- Seat for the sensor that watches the overhead wires, high on a haul truck's tower.
- Datum: centre of the tower's cross bar, on its top face. The bar is 120 deep, front to back, and runs across the truck.
- Sensor: 16 kg, 480 wide, 420 high, reaching from 140 in front of the datum to 60 behind.
- Its two M12 threads, 35 deep, open downward, 110 in front of the datum and 150 to each side.
- A spanner must reach the screws from below.
- Rain, dust and the sway of the tower.
- 40 a year.

The sensor's threads lie 50 in front of the bar, so it cannot be screwed to the bar itself. A flat shelf carries it forward: 10 mm S355, 460 wide, from 150 in front of the datum to 60 behind.

The rear edge ends flush with the bar's back, and the plate is welded to the bar's top. The sensor's middle is 40 in front of the datum, still over the bar, so the 90 mm overhang mainly holds the screws and carries little weight.

Two 13.5 clearance holes match the threads. An M12 head is 18 across, which leaves 41 between it and the bar's front face for a spanner. The corners are rounded to 15. The shelf is a plain blank, cut and holed in one setting.

The model, in build123d:

```python
"""Sensor shelf."""

from math import acos, sin, tan
from build123d import *

CLEAR = {4: 4.5, 8: 9, 12: 13.5, 16: 17.5, 20: 22, 24: 25, 30: 33}  # ISO 273 clearance holes
DECK_T = 10


def eased(corners, closed):
    """Lines and arcs through corners (point, radius), inside a BuildLine."""
    count, runs = len(corners), []
    for k, (p, r) in enumerate(corners):
        if not r or not closed and k in (0, count - 1):
            runs.append((p, None, p))
            continue
        back, on = (corners[k - 1][0] - p).normalized(), (corners[(k + 1) % count][0] - p).normalized()
        half = acos(back.dot(on)) / 2
        runs.append((p + back * (r / tan(half)), p + (back + on).normalized() * (r / sin(half) - r), p + on * (r / tan(half))))
    for k, (start, middle, end) in enumerate(runs):
        if middle is not None:
            ThreePointArc(start, middle, end)
        if (closed or k < count - 1) and (runs[(k + 1) % count][0] - end).length > 1e-4:
            Line(end, runs[(k + 1) % count][0])


def outline(*corners):
    """A closed sketch through corners (u, v) or (u, v, radius)."""
    if sum(a[0] * b[1] - a[1] * b[0] for a, b in zip(corners, corners[1:] + corners[:1])) < 0:
        corners = corners[::-1]
    with BuildSketch() as sketch:
        with BuildLine():
            eased([(Vector(*c[:2]), c[2] if len(c) > 2 else 0) for c in corners], True)
        make_face()
    return sketch.sketch


def oblong(u0, u1, v0, v1, r=0):
    return outline((u0, v0, r), (u1, v0, r), (u1, v1, r), (u0, v1, r))


def sized(points, d):
    return [(u, v, d) for u, v in points]


SENSOR_BOLTS = [(-150, -110), (150, -110)]
t = DECK_T
sketch = oblong(-230, 230, -150, 60, 15)
holes = sized(SENSOR_BOLTS, CLEAR[12])
windows = ()
within = None

with BuildPart() as part:
    with BuildSketch():
        add(sketch)
        if within:
            add(within, mode=Mode.INTERSECT)
        for u, v, d in holes:
            with Locations((u, v)):
                Circle(d / 2, mode=Mode.SUBTRACT)
        if windows:
            add(list(windows), mode=Mode.SUBTRACT)
    extrude(amount=t)

result = part.part
```
